Design the body of a line clamp that screws onto the top of a transformer bushing. The datum is its lower face, which is tightened with a spanner against an M12 nut; the M12 stem reaches 21.4 mm up into it.

A horizontal bare wire of 5.5 to 14 mm is gripped against the body by an eyebolt at right angles to it. The eyebolt has an M10 shank and a flat eye, 10 mm thick and 22.5 mm across, which must be able to draw 9.3 mm into the body. Its nut pulls about 4 kN through a 20 mm washer on the opposite side.

The wire pulls with up to 500 N sideways, and this load also bends the stem, so keep the wire low; 45 mm is the most we can accept. Current is 250 A. Rain and bare copper or aluminium wire are normal. 20,000 a year.

Hot-forged CW617N brass gives the body with its pocket and wire bed in one blow. Tinning suits it to either wire metal. The dies part through two corners of the hexagon, so its flats need no extra draft.

The hexagon is 19 mm across flats and 22 mm high. Its M12 thread is 22.3 mm deep, just more than the stem's reach. A 28 mm head follows, with the eyebolt's axis at 38 mm.

The pocket is 13 by 23.5 mm at its mouth and 15 mm deep, and takes the eye with little freedom to turn. On both sides of it the wire lies in a bed of 7.5 mm radius, so it is gripped at two places. The front is flat over 19 mm and carries the washer.

The waist above the hexagon is the narrowest section. At the end of the thread it keeps about 82 mm²: 3.0 A/mm², and about 30 MPa from the line's pull.

The part in build123d (millimetres):

```python
"""Terminal."""

from math import sqrt
from build123d import *

STEM_D = 12
TAP_DRILL = {8: 6.8, 12: 10.2}
FORGE_DRAFT, FORGE_STOCK = 3, 1.2
HEX_AF, HEX_H, WAIST_D = 19, 22, 16
HEAD_Z, HEAD_D, HEAD_FRONT, FACE_D = 38, 28, 10.5, 21
HEAD_BACK, GROOVE_Y, GROOVE_R = 11, 8.5, 7.5
POCKET_W, POCKET_H, POCKET_DEPTH, EYE_HOLE = 13, 23.5, 15, 10.5
TERMINAL_TAP, TERMINAL_DRILL = 22.3, 25
HEAD_PLANE = Plane((0, 0, HEAD_Z), x_dir=(1, 0, 0), z_dir=(0, 1, 0))
BASE = (Align.CENTER, Align.CENTER, Align.MIN)


def outline(corners):
    """A face from its corners: (x, y), or (x, y, radius) where the corner is rounded."""
    with BuildSketch() as shape:
        with BuildLine():
            Polyline([corner[:2] for corner in corners], close=True)
        make_face()
        for x, y, radius in (corner for corner in corners if len(corner) == 3):
            fillet(shape.vertices().sort_by_distance((x, y, 0))[0], radius)
    return shape.sketch


def turned(corners):
    """A solid of revolution about z, from the corners (r, z) of its half section."""
    with BuildPart() as body:
        with BuildSketch(Plane.YZ):
            add(outline(corners))
        revolve(axis=Axis.Z)
    return body.part


def make_pocket():
    """The room for the eye in the back of the terminal's head."""
    with BuildPart() as pocket:
        with BuildSketch(HEAD_PLANE.offset(HEAD_BACK)):
            RectangleRounded(POCKET_W, POCKET_H, 4)
        extrude(amount=-POCKET_DEPTH, taper=FORGE_DRAFT)
        fillet(pocket.edges().group_by(Axis.Y)[0], 2)
    return pocket.part


def make_terminal_forging():
    """Hexagon, waist and head, parted at y = 0, with stock under the hexagon."""
    corner, head, waist = HEX_AF / sqrt(3), HEAD_D / 2, WAIST_D / 2
    with BuildPart() as body:
        with BuildSketch(Plane.XY.offset(-HEX_H)) as hexagon:
            RegularPolygon(corner, 6)
            fillet(hexagon.vertices(), 1.5)
        extrude(amount=2 * HEX_H)
        add(turned([(0, -2 * FORGE_STOCK), (corner, -FORGE_STOCK), (corner, HEX_H - 4, 4), (waist, HEX_H), (0, HEX_H)]), mode=Mode.INTERSECT)
        add(turned([(0, HEX_H), (waist, HEX_H), (waist - 0.6, HEX_H + 1.5, 2), (waist + 1, HEX_H + 7), (0, HEAD_Z)]))
        with Locations(HEAD_PLANE):
            add(turned([(0, -HEAD_FRONT), (FACE_D / 2, -HEAD_FRONT, 1.5), (head - 0.2, -3, 10), (head, 0), (head - 0.6, HEAD_BACK, 1), (0, HEAD_BACK)]))
        add(make_pocket(), mode=Mode.SUBTRACT)
        with Locations((0, GROOVE_Y + GROOVE_R, HEAD_Z)):  # bed for the line wire
            Cylinder(GROOVE_R, 2 * HEAD_D, rotation=(0, 90, 0), mode=Mode.SUBTRACT)
    return body.part


with BuildPart() as terminal:
    add(make_terminal_forging())
    split(bisect_by=Plane.XY)
    with Locations(Plane.XZ), Locations((0, HEAD_Z)):
        Hole(EYE_HOLE / 2)
    Cylinder(TAP_DRILL[STEM_D] / 2, TERMINAL_DRILL, align=BASE, mode=Mode.SUBTRACT)
    Cylinder(STEM_D / 2, TERMINAL_TAP, align=BASE, mode=Mode.SUBTRACT)

result = terminal.part
```
